- Left half of a toy dinosaur's hollow tail, which carries the batteries and the rear wheel.
- Datum: centre of the root on the toy's mid-plane; (x forward, z up) in mm. The root's axis rises 26.6° forwards. The floor is at z = -90.
- Torso: skin 46 wide and 67 high at the root; a 25.2 hole in a wall of about 1.9; a 3.8 hole 19 above centre, against turning. Two leads pass through.
- Right half: brings 2.6 screws at (-16, 17), (4, -26) and a 2.2 screw at (-131, -71).
- Battery door screw, 2.2: (-77, -66). Cell tray screws, 2.2: (-68, -56.5), (-8.9, -14.6).
- Wheel: 14 diameter, 5 wide, on a 2 × 10 pin at (-128, -83).
- Balance slug: 11 diameter, 16 long, at (-144, -75).
- Load: 17 N upwards at the wheel.
- The tip curls to the toy's right. 100,000 a year.

A scaled skin with posts inside suits an ABS injection moulding with 1.9 mm walls. The parting follows the curl, on a 78 mm radius, so both halves still pull sideways.

The root ends in half of a flanged tube. Its 24.8 mm neck sits in the torso's hole and its 28 mm flange lies behind the wall, so the closed torso traps the tail without screws. A 3.6 mm key stops it turning, and a 21.6 mm bore passes the leads. The wheel's 17 N acts 113 mm behind the top of the end face. Prying about that edge, it pulls on the flange with 17 × 113 / 47 = 41 N.

All screw posts stand in this half, so the screws enter from the right. A lip 0.8 mm thick and 1 mm high lines the halves up. The axle has a blind 2.05 mm hole, and a round cup holds the slug.

The model, in CadQuery:

```python
"""Tail left.

It is drawn in the toy's coordinates, where the root's centre is (x, z) = (-62, 90), and then moved: the result has its origin at that centre
and its x forward along the root's axis, so it is turned 26.6 degrees from the brief's level x. y points to the toy's left.
"""

import math
import cadquery as cq


def frame(at, angle=0.0, y=0.0):
    """A place at a point of the side view, whose x rises at that angle."""
    return cq.Location((at[0], y, at[1]), (0, 1, 0), -angle)


def within(place, x, z):
    """A point (x, z) of that place, in the side view."""
    point = (place * cq.Location((x, 0, z))).toTuple()[0]
    return point[0], point[2]


SCALE_PITCH = 3.2
SCALE_DEPTH = 0.35
CREST_WIDTH = 7
TAIL = [
    (-251, 28, -251, 25, 1, 0.50, 2.0, 2.0, 0),
    (-249, 29, -249, 23, 3, 0.50, 2.0, 2.0, 0),
    (-239, 27, -237, 15, 7, 0.48, 2.0, 2.0, 0),
    (-223, 24, -220, 6, 10, 0.47, 2.1, 2.0, 0),
    (-201, 28, -196, 3, 14, 0.48, 2.2, 2.2, 1),
    (-183, 35, -172, 5, 15, 0.50, 2.4, 2.4, 1),
    (-157, 51, -140, 13, 17, 0.50, 2.7, 2.4, 2),
    (-132, 68, -108, 25, 19, 0.52, 2.9, 2.5, 2),
    (-107, 86, -80, 39, 21, 0.53, 2.8, 2.5, 2),
    (-91, 105, -62, 52, 22, 0.53, 2.6, 2.4, 2),
    (-77.1, 120, -47.1, 60, 23, 0.52, 2.4, 2.3, 2)]
TAIL_FOLDS = [(-185, 20, -131, 46, 4, 0.7), (-131, 46, -84, 76, 5, 0.9)]
CURL_X, CURL_RADIUS = -198, 78  # behind this the tail curls to the right
WALL = 1.9
DRAFT = 0.6
REACH = 45
SKIRT = 2.5
VESTIGE = 0.5  # what a trimmed gate may stand proud; a flat or a pocket makes room for it
COVE = 0.5
LIP, LIP_HIGH = 0.8, 1.0  # the stepped lip that lines two halves up
LARGE = (2.1, 4.8)  # pilot hole and post of pan-head tapping screws for plastics
SMALL = (1.75, 4.4)
CAPTIVE = (1.75, 6)
PIN_HOLE = 2.05
ROOT_AT, ROOT_TURN = (-62, 90), math.degrees(math.atan2(30, 60))
TAIL_ROOT = frame(ROOT_AT, ROOT_TURN)
SPIGOT_BORE = 10.8
SPIGOT_R = 12.4
SPIGOT_FLANGE = 14
SPIGOT_NECK = 2.4
SPIGOT_END = 4
TAIL_KEY, TAIL_KEY_D = 19, 3.6  # keeps the tail from turning
TAIL_SCREWS, TIP_SCREW, DOOR_SCREW = [(-78, 107), (-58, 64)], (-193, 19), (-139, 24)
WHEEL_AT, WHEEL_D, WHEEL_W, WHEEL_AXLE = (-190, 7), 14, 5, 10
WEIGHT_AT, WEIGHT_D, WEIGHT_LONG = (-206, 15), 11, 16  # with the water tank in the head full, it keeps the toy's centre of mass 10 behind the rollers under its feet
CELL_LONG = 50.3
TRAY = frame((-171, 24), 31)  # x runs along the cells
CONTACT_ROOM = 2.6
TRAY_LONG = 2 * CELL_LONG + 2 * CONTACT_ROOM
TRAY_EARS = [(40, -13), (TRAY_LONG + 6.5, -7.5)]


def clamp(value, low=0.0, high=1.0):
    return min(max(value, low), high)


def running(steps):
    """The running total of the steps, from 0."""
    totals = [0]
    for step in steps:
        totals.append(totals[-1] + step)
    return totals


def passed(run, s):
    """How many values of a rising run lie at or before s."""
    return sum(value <= s for value in run)


def eased(rows, step, multiple=2):
    """Rows at even steps, on curves that pass through the given ones and never overshoot them."""
    gaps = [math.hypot((math.dist(a[:2], b[:2]) + math.dist(a[2:4], b[2:4])) / 2, 0.7 * (b[4] - a[4])) for a, b in zip(rows, rows[1:])]
    rates = [[(v - u) / h for u, v in zip(a, b)] for a, b, h in zip(rows, rows[1:], gaps)]
    slopes = [rates[0], *([2 * p * q / (p + q) if p * q > 0 else 0 for p, q in zip(a, b)] for a, b in zip(rates, rates[1:])), rates[-1]]
    run, count, out = running(gaps), max(round(sum(gaps) / step / multiple), 3) * multiple, []
    for i in range(count + 1):
        s = run[-1] * i / count
        k = min(passed(run, s), len(gaps)) - 1
        t, h = (s - run[k]) / gaps[k], gaps[k]
        out.append([(1 + 2 * t) * (1 - t) ** 2 * a + t * (1 - t) ** 2 * h * p + t * t * (3 - 2 * t) * b + t * t * (t - 1) * h * q
                    for a, b, p, q in zip(rows[k], rows[k + 1], slopes[k], slopes[k + 1])])
    return out


def inset(rows, wall):
    """The rows of the room that a wall leaves inside a body. A low crest stays solid."""
    fine, out = eased(rows, 0.4), []
    widest = [(r[0] + (r[2] - r[0]) * r[5], r[1] + (r[3] - r[1]) * r[5]) for r in fine]
    across = [cq.Vector(r[2] - r[0], r[3] - r[1]).normalized() for r in fine]
    run = running(abs(u.x * (b[1] - a[1]) - u.y * (b[0] - a[0])) for a, b, u in zip(widest, widest[1:], across))
    for i in range(401):
        s = wall + (run[-1] - 2 * wall) * i / 400
        k = passed(run, s) - 1
        r = [a + (b - a) * (s - run[k]) / (run[k + 1] - run[k]) for a, b in zip(fine[k], fine[k + 1])]
        a, b, u = fine[max(k - 5, 0)], fine[min(k + 6, len(fine) - 1)], cq.Vector(r[2] - r[0], r[3] - r[1]).normalized()
        top, bottom = [wall / max(abs(u.cross(cq.Vector(b[j] - a[j], b[j + 1] - a[j + 1]).normalized()).z), 0.3) for j in (0, 2)]
        top, length = top + min(r[8], 3), math.dist(r[:2], r[2:4])
        width = min(q[4] - math.sqrt(wall ** 2 - (t - s) ** 2) for q, t in zip(fine, run) if abs(t - s) < wall)
        if width > 1 and length - top - bottom > 3:
            middle = clamp((r[5] * length - top) / (length - top - bottom), 0.2, 0.8)
            out.append((r[0] + u.x * top, r[1] + u.y * top, r[2] - u.x * bottom, r[3] - u.y * bottom, width, middle, r[6], r[7], max(r[8] - 4, 0)))
    return [*out[:-2:3], out[-1]]


def contour(row, count):
    """Points at even steps round a row's section: (distance from its first end, half width). It leaves the parting with 3 degrees of draft."""
    length, (width, middle, full_a, full_b, crest) = math.dist(row[:2], row[2:4]), row[4:9]
    fine = []
    for k in range(-60, 61):
        full, reach = (full_a, middle * length - crest) if k < 0 else (full_b, (1 - middle) * length)
        turn = math.pi / 2 * k / 60
        size = (abs(math.sin(turn)) ** full + abs(math.cos(turn)) ** full) ** (-1 / full)
        y, s = width * size * math.cos(turn), size * math.sin(turn)
        fine.append((middle * length + s * (reach - min(0.055 * y, reach / 2)) - (k < 0) * crest * clamp(1 - y / min(CREST_WIDTH + crest / 2, width)) ** 1.5, y))
    run, out = running(math.dist(a, b) for a, b in zip(fine, fine[1:])), []
    for j in range(count + 1):
        s = run[-1] * j / count
        i = min(passed(run, s), len(fine) - 1)
        t = (s - run[i - 1]) / (run[i] - run[i - 1])
        out.append(tuple(a + (b - a) * t for a, b in zip(fine[i - 1], fine[i])))
    return out


def swell(folds, x, z):
    """How far the folds lift the skin at (x, z)."""
    broad = 0
    for x0, z0, x1, z1, radius, height in folds:
        t = clamp(((x - x0) * (x1 - x0) + (z - z0) * (z1 - z0)) / ((x1 - x0) ** 2 + (z1 - z0) ** 2))
        broad += height * math.exp(-(math.dist((x, z), (x0 + t * (x1 - x0), z0 + t * (z1 - z0))) / radius) ** 2)
    return broad


def net(rows, folds, pitch, scales=False):
    """The control points of a left half body, row by row, with a skirt past the parting.
    With scales, grooves run both ways between them."""
    out = []
    rows = eased(rows, pitch / 4, 4) if scales else eased(rows, pitch)
    girths = sorted(0.65 * math.dist(r[:2], r[2:4]) + 1.2 * r[4] for r in rows)
    count = max(round(girths[len(rows) * 2 // 3] / pitch), 4) * 3 if scales else max(round(girths[len(rows) * 2 // 3] / pitch), 12)
    for i, r in enumerate(rows):
        if scales and i % 4 == 0 and 0 < i < len(rows) - 1:  # the flat top of a scale needs no row
            continue
        u, line, points = cq.Vector(r[2] - r[0], r[3] - r[1]).normalized(), contour(r, count), []
        lean = cq.Vector(0, 0)
        if i in (0, len(rows) - 1):  # the end faces have draft
            other, lean = rows[1 if i == 0 else -2], cq.Vector(-u.y, u.x)
            lean = lean * math.copysign(0.012, lean.dot(cq.Vector(other[0] + other[2] - r[0] - r[2], other[1] + other[3] - r[1] - r[3])))
        fineness = clamp(math.dist(line[0], line[1]) / pitch * 6 - 0.6)
        depth = SCALE_DEPTH * clamp(r[4] / 5) if scales else 0
        for j, (s, y) in enumerate(line):
            a, b, x, z = line[max(j - 1, 0)], line[min(j + 1, count)], r[0] + u.x * s, r[1] + u.y * s
            ns, ny = (a[1] - b[1]) / math.dist(a, b), (b[0] - a[0]) / math.dist(a, b)
            if i % 4 == 2:  # a groove; it notches the crest
                sunk = depth * (1 + 2.5 * clamp(r[8] / 3) * clamp(1 - y / 6) * (j < count / 2))
            else:
                sunk = 1.3 * depth * fineness * (j % 3 == 0) * clamp((ny - 0.35) / 0.25) * clamp(y / 4 - 0.8)
            s, y = s - sunk * ns, y - sunk * ny * clamp(y / 3) + swell(folds, x, z) * clamp(y / 6)
            points.append((r[0] + u.x * s + lean.x * y, y, r[1] + u.y * s + lean.y * y))
        skirts = [(p[0] + way * u.x * 0.2 - lean.x * SKIRT, -SKIRT, p[2] + way * u.y * 0.2 - lean.y * SKIRT) for p, way in ((points[0], -1), (points[-1], 1))]
        out.append([skirts[0], *points, skirts[1]])
    return out


def curl(x):
    """Where the tail's parting lies at x."""
    return math.sqrt(CURL_RADIUS ** 2 - min(x - CURL_X, 0) ** 2) - CURL_RADIUS


def smooth(controls):
    """The quadratic curve of these control points: it touches each inner side of their polygon at its middle."""
    p = [cq.Vector(*point) for point in controls]
    inner = list(zip(p[1:-2], p[2:-1]))
    points = [p[0], *((a + b) * 0.5 for a, b in inner), p[-1]]
    tangents = [(p[1] - p[0]) * 2, *(b - a for a, b in inner), (p[-1] - p[-2]) * 2]
    return cq.Edge.makeSpline(points, tangents=tangents, parameters=[float(k) for k in range(len(points))], scale=False)


def section(points, parts):
    """The smooth curve of these control points, in so many edges, closed by a line."""
    cuts = [round(len(points) * k / parts) for k in range(parts + 1)]
    joint = lambda i: [tuple((p + q) / 2 for p, q in zip(points[i - 1], points[i]))] if 0 < i < len(points) else []
    runs = [joint(a) + points[a:b] + joint(b) for a, b in zip(cuts, cuts[1:])]
    return cq.Wire.assembleEdges([*(smooth(run) for run in runs), cq.Edge.makeLine(cq.Vector(*points[-1]), cq.Vector(*points[0]))])


def lofted(points, ruled=False):
    """The solid through a net's sections; the parting follows the tail's curl. The tip's section stays flat."""
    bent = [[(x, y + curl(row[0][0] if row is points[0] else x), z) for x, y, z in row] for row in points]
    return cq.Solid.makeLoft([section(row, max(len(row) // 24, 1) if ruled else 1) for row in bent], ruled)


def beyond(level=0):
    """All that lies past the parting of the left half, or past a level beside it."""
    start, middle, tip = [(x, curl(x)) for x in (CURL_X, CURL_X - 30, CURL_X - 66)]
    return (
        cq.Workplane("XY", origin=(0, level, -100))
        .moveTo(*start)
        .threePointArc(middle, tip)
        .lineTo(tip[0], -70)
        .lineTo(100, -70)
        .lineTo(100, 0)
        .close()
        .extrude(400)
    )


def skin(rows, folds=(), pitch=SCALE_PITCH):
    """A left half body with its folds and scales."""
    return cq.Workplane(obj=lofted(net(rows, folds, pitch, True), True)).cut(beyond())


def room(rows, wall, folds=(), step=3.5):
    """The room inside a left half body. It follows the broad folds and runs past the parting."""
    return lofted(net(inset(rows, wall), folds, step))


def coved(space, r):
    """A room with a fillet where it meets its end walls; a tip has none."""
    ends = [face for face in space.Faces() if face.geomType() == "PLANE" and len(face.Edges()) == 2 and face.Area() > 100]
    return space.fillet(r, [max(face.Edges(), key=lambda edge: edge.Length()) for face in ends])


def rim(rows, wall, y0, y1):
    """A slab from y0 to y1 with the outline of that room on the parting."""
    lines = eased(inset(rows, wall), 3.5)
    first, second = [[(r[i], r[i + 1]) for r in lines] for i in (0, 2)]
    return (
        cq.Workplane("XZ", origin=(0, y0, 0))
        .spline(first)
        .lineTo(*second[-1])
        .spline(second[-2::-1], includeCurrent=True)
        .close()
        .extrude(y0 - y1)
    )


def post(at, d, y0, y1, draft=DRAFT):
    """A round post that is d across at y0."""
    place, high = cq.Location(cq.Plane((at[0], y0, at[1]), (0.6, 0, 0.8), (0, y1 - y0, 0))), abs(y1 - y0)
    solid = cq.Solid.makeCone(d / 2, d / 2 + high * math.tan(math.radians(draft)), high) if draft else cq.Solid.makeCylinder(d / 2, high)
    return solid.moved(place)


def hole(at, d, y0, y1):
    return post(at, d, y0, y1, 0)


def screw_post(at, screw):
    """A post that ends at the parting, with the tapered pilot hole in which a tapping screw forms its thread."""
    pilot, d = screw
    return post(at, d, 0, REACH).cut(post(at, pilot + 0.08, -0.2, 8 * pilot, -DRAFT))


def spigot():
    """Half of the flanged tube by which the tail is held in the torso; it points along x of the root."""
    steps = [(-1.2, 0), (-1.2, SPIGOT_R), (SPIGOT_NECK, SPIGOT_R), (SPIGOT_NECK, SPIGOT_FLANGE), (SPIGOT_END, SPIGOT_FLANGE), (SPIGOT_END, 0)]
    # the end face leans back as it rises from the parting
    end = cq.Plane((SPIGOT_END + 0.01, 0, 0), (0, 0, 1), (1, math.tan(math.radians(DRAFT + 0.1)), 0))
    return (
        cq.Workplane("XZ")
        .polyline([(x, -r) for x, r in steps])
        .close()
        .revolve(180, (0, 0), (1, 0))
        .cut(cq.Workplane(end).box(60, 60, 5, centered=(True, True, False)))
        .val()
        .moved(TAIL_ROOT)
    )


def key():
    """The half round key beside the spigot."""
    r = TAIL_KEY_D / 2
    return (
        cq.Workplane("YZ", origin=(-1.2, 0, TAIL_KEY))
        .moveTo(0, -r)
        .threePointArc((r, 0), (0, r))
        .close()
        .extrude(1.2 + 2.4)
        .val()
        .moved(TAIL_ROOT)
    )


def parted(body, level=0):
    """A half body's faces on the parting, and its other faces."""
    groups = ([], [])
    for face in body.Faces():
        middles = [edge.positionAt(0.5) for edge in face.Edges()]
        groups[any(abs(p.y - level - curl(p.x)) > 0.01 for p in middles)].append(face)
    return groups


def sewn(body, other, level=0):
    """A half body with another, which stands on its parting face (a lip) or is sunk into it (a room)."""
    (whole, faces), (taken, more) = [parted(part.val(), level) for part in (body, other)]
    left_over = cq.Compound.makeCompound(whole).cut(*taken).Faces()
    solid = cq.Solid.makeSolid(cq.Shell.makeShell([*faces, *more, *left_over]))
    return cq.Workplane(obj=solid.clean())


def lip(rows, wall):
    """The slab that the room turns into the lip of the half."""
    return rim(rows, wall - LIP, -30, 30).intersect(beyond()).cut(beyond(-LIP_HIGH))


outside = skin(TAIL, TAIL_FOLDS).union(spigot()).union(key())
outside = sewn(outside, lip(TAIL, WALL))

posts = [screw_post(at, LARGE) for at in TAIL_SCREWS]
posts += [screw_post(TIP_SCREW, SMALL), screw_post(DOOR_SCREW, CAPTIVE)]
posts += [screw_post(within(TRAY, *at), SMALL) for at in TRAY_EARS]
weight_holder = post(WEIGHT_AT, WEIGHT_D + 2.6, WEIGHT_LONG / 2 - 3, 16).cut(
    post(WEIGHT_AT, WEIGHT_D + 0.15, WEIGHT_LONG / 2 + 0.2, 0, 1),
    post(WEIGHT_AT, WEIGHT_D - 2.4, 17, 0, 1),
)
inside = (
    cq.Workplane(obj=coved(room(TAIL, WALL, TAIL_FOLDS), COVE * WALL).cut(*posts).clean())
    .cut(cq.Workplane(obj=post(WHEEL_AT, 4.6, WHEEL_W / 2 + 0.3 + VESTIGE, 16)))  # the wheel's rim guides it sideways, and its hub stays clear
    .cut(cq.Workplane(obj=weight_holder))
    .cut(beyond(-LIP_HIGH))
)

bore = (
    cq.Workplane(cq.Plane((-3, 0, 0), (0, -1, 0), (1, 0, 0)))
    .circle(SPIGOT_BORE)
    .extrude(3 + SPIGOT_END + 1)
    .val()
    .moved(TAIL_ROOT)
)

shell = (
    sewn(outside, inside, -LIP_HIGH)
    .cut(cq.Workplane(obj=bore))
    .cut(cq.Workplane(obj=hole(WHEEL_AT, WHEEL_D + 1.2, -2, WHEEL_W / 2 + 0.25)))
    .cut(cq.Workplane(obj=hole(WHEEL_AT, PIN_HOLE, 0, WHEEL_AXLE / 2 + 0.2)))
)

result = shell.translate((-ROOT_AT[0], 0, -ROOT_AT[1])).rotate((0, 0, 0), (0, 1, 0), ROOT_TURN)
```
